The engine and pump, about 60 kg with their cradle, stand on four rubber buffers, two on each side. I need the part that carries one side's pair from the chassis.

The chassis member beside it is a 50 mm square tube running fore and aft. Take its inner face and its underside as datums. The buffers are 40 mm in diameter and stand upright, with their lower faces 5 mm below the underside datum. Their axes are 30 mm in from the inner face and 170 mm apart. Each has an M8 tapped hole in its lower end, reached from beneath.

Allow for 3 g on rough ground, which is 440 N on each buffer. Ground clearance matters, so hang as little as possible below the buffers. Oil, mud and vibration. We build 400 a year.

Rolled angle gives a shelf for the buffers and a flange to weld to the chassis in one sawn piece. I use 50 × 50 × 5 mm in S235.

The lying leg is 50 mm because the buffers' outer edges reach 30 + 20 = 50 mm from the chassis tube. The standing leg points up, so only the shelf hangs below. Its underside is 10 mm under the chassis tube, and 40 mm of the leg still lies against the tube for welding.

At 440 N, 25 mm out from the standing leg, the shelf bends with 11 N m. The load spreads at about 45° on its way to the leg, so some 50 mm of the rail's length carries it. Over 50 × 5² / 6 = 208 mm³ that is 53 MPa, against a yield of 235 MPa.

The length of 220 mm leaves 25 mm beyond each bolt, so the whole buffer is supported. The two 9 mm holes are drilled.

The rolled section has a root radius of 7 mm, which reaches 12 mm from the chassis tube. The buffers' inner edges come to 10 mm, so on the plain angle they would ride 0.3 mm up the root and sit askew. The root is therefore ground flush with the shelf at each buffer, over 30 mm of the rail's length and to 9 mm from the tube's face, before the rail is welded on.

CAD program (build123d, mm):

```python
"""Mount rail. x runs along the chassis tube, y = 0 is the tube's inner face, and z = 0 is the rail's underside, 10 mm below the tube's."""

from build123d import *

POST = (50, 50, 3)
MOUNT_RAIL = (50, 50, 5)  # angle
ROOT_R = 7  # the rolled section's inner corner
GROUND_L, GROUND_Y = 30, 9  # the root is ground flush at each buffer: along the rail, and from the tube's face
CLEAR = {3: 3.4, 5: 5.5, 6: 6.6, 8: 9, 10: 11, 12: 13.5, 16: 16.5}
BEARER_Y = 260
ENGINE_PLATE_L = 220
BUFFER_X = 85
BUFFER_Y = 205
BOTH = (-1, 1)
section = MOUNT_RAIL
length = ENGINE_PLATE_L
holes = [(side * BUFFER_X, BEARER_Y - POST[0] / 2 - BUFFER_Y) for side in BOTH]

w, h, wall = section
with BuildPart() as angle:
    with BuildSketch(Plane.YZ):
        Rectangle(w, wall, align=Align.MIN)
        Rectangle(wall, h, align=Align.MIN)
    extrude(amount=length / 2, both=True)
    fillet(angle.edges().filter_by(Axis.X).group_by(Axis.Y)[1].sort_by(Axis.Z)[0], ROOT_R)
    with Locations(*[(side * BUFFER_X, GROUND_Y, wall) for side in BOTH]):
        Box(GROUND_L, ROOT_R, ROOT_R, align=(Align.CENTER, Align.MIN, Align.MIN), mode=Mode.SUBTRACT)
    with Locations(*holes):
        Hole(CLEAR[8] / 2)

result = angle.part
```
